- Floor and sides of a tracked cart's open load tub; 50 a year, outdoors.
- Holds a 400 x 300 mm crate, 40 kg, 3 g bumps, with 15 mm spare lengthwise and 24 mm lashing eyes on both sides. Behind it: 180 mm for electrics. End walls and bulkhead take 5 mm.
- Rests on two 40 mm rails at y ±135. Rim: at most 240 mm above them.
- Datum: crate end, middle, underside; panel side is -y.
- M6 points below for a battery tray: x 224.5 and 587.5, y ±75. Above for equipment: (450, 93), (525, -143), (553, -10), (553, 93).
- Battery sockets, 56 x 40, rise at (475, -62). Leads enter the rails at (551, ±135) through 20 mm grommet holes.
- Panel, 126 up: voltmeter 45.5 x 26.5 at x 386, stop button 22.3 at 450, switch 19.2 x 12.9 at 505.

Crate, spare length, electrics and walls add up to 400 + 15 + 180 + 5 = 600 mm. Crate and lashing eyes need 348 mm across; I give 356 mm inside, 360 mm outside. The sides are 180 mm high, which holds the crate and leaves room round the panel.

One blank with two bends makes floor and sides, so no seam runs along the wet corners. The sheet is 2 mm, with 2 mm inside radii.

At 3 g the crate presses with 1,180 N. Spread over its base, that bends the 230 mm of floor between the rails to about 97 MPa. S355 leaves a reserve for the battery tray's pull and for a crate dropped on its corner.

All openings are cut in the flat. The M6 points are 6 mm holes for press-in studs, whose heads leave the load floor flat. The battery's opening is 62 x 46 mm, 3 mm clear all round. Four 10 mm drains sit near the sides, at both ends of the load floor.

CAD program (CadQuery, mm):

```python
"""Cargo shell."""

import cadquery as cq

NEAR, FAR = -1, 1
SIDES = (NEAR, FAR)  # the -y side, with the panel, and the +y side
BELT_T, LUG_H = 7, 16
WHEEL_D = 130
WHEEL_Z = LUG_H + BELT_T + WHEEL_D / 2
AXLE_D = 24
TUBE = 40
LOWER_Z = WHEEL_Z + AXLE_D / 2 + TUBE / 2
BASE_Z = LOWER_Z + 3 * TUBE
BASE_Y = 135
BASE_X = -495
DUCT_X = 126
DUCT_HOLE = 20
POST_W = 70
SHEET_T = 2
BEND_R = 2
FLOOR_Z, TUB_H = BASE_Z + TUBE / 2, 180
CARGO_X, CARGO_L, CARGO_W = BASE_X + POST_W, 600, 360
DRAIN_D = 10
DRAIN_XS = (-408, -22)
DRAIN_Y = 164
PANEL_Z, METER_X, STOP_X, SWITCH_X = 386, -39, 25, 80
METER_CUT, STOP_HOLE, SWITCH_CUT = (45.5, 26.5), 22.3, (19.2, 12.9)  # IEC 60947-5-1 22 mm hole; panel cut-outs
STUD = 6
BATTERY = (320, 200, 75)
BATTERY_X = -19
FOAM_GAP = 3.5
TRAY_T = 3
TRAY_L, TRAY_W = (size + 2 * (FOAM_GAP + TRAY_T) for size in BATTERY[:2])
TRAY_STUDS = (TRAY_L + 30, 150)
TOWER_AT = (50, -62)
TOWER_CUT = (62, 46)
PLATE_STUDS = [(100, -143), (128, -10), (25, 93), (128, 93)]


def corners(length, width, centre=(0, 0)):
    return [(centre[0] + i * length / 2, centre[1] + j * width / 2) for i in (-1, 1) for j in (-1, 1)]


TRAY_STUDS_AT = corners(*TRAY_STUDS, (BATTERY_X, 0))


def trough(width, height, radius):
    """A block as long as the cargo shell, with its two long bottom edges rounded."""
    return (
        cq.Workplane("XY")
        .box(CARGO_L, width, height, centered=(False, True, False))
        .edges("|X and <Z")
        .fillet(radius)
    )


def cargo_floor_holes():
    floor = cq.Workplane("XY", origin=(-CARGO_X, 0, 0))
    tower = floor.moveTo(*TOWER_AT).rect(*TOWER_CUT).extrude(SHEET_T).edges("|Z").fillet(5)
    return (
        floor.pushPoints(PLATE_STUDS + TRAY_STUDS_AT)
        .circle(STUD / 2)
        .pushPoints([(x, side * DRAIN_Y) for x in DRAIN_XS for side in SIDES])
        .circle(DRAIN_D / 2)
        .pushPoints([(DUCT_X, side * BASE_Y) for side in SIDES])
        .circle(DUCT_HOLE / 2)
        .extrude(SHEET_T)
        .union(tower)
    )


def panel_holes():
    return (
        cq.Workplane("XZ", origin=(-CARGO_X, 0, -FLOOR_Z))
        .moveTo(METER_X, PANEL_Z)
        .rect(*METER_CUT)
        .moveTo(STOP_X, PANEL_Z)
        .circle(STOP_HOLE / 2)
        .moveTo(SWITCH_X, PANEL_Z)
        .rect(*SWITCH_CUT)
        .extrude(CARGO_W / 2)
    )


inside = trough(CARGO_W - 2 * SHEET_T, TUB_H - SHEET_T, BEND_R).translate((0, 0, SHEET_T))

result = (
    trough(CARGO_W, TUB_H, BEND_R + SHEET_T)
    .cut(inside)
    .cut(cargo_floor_holes())
    .cut(panel_holes())
)
```
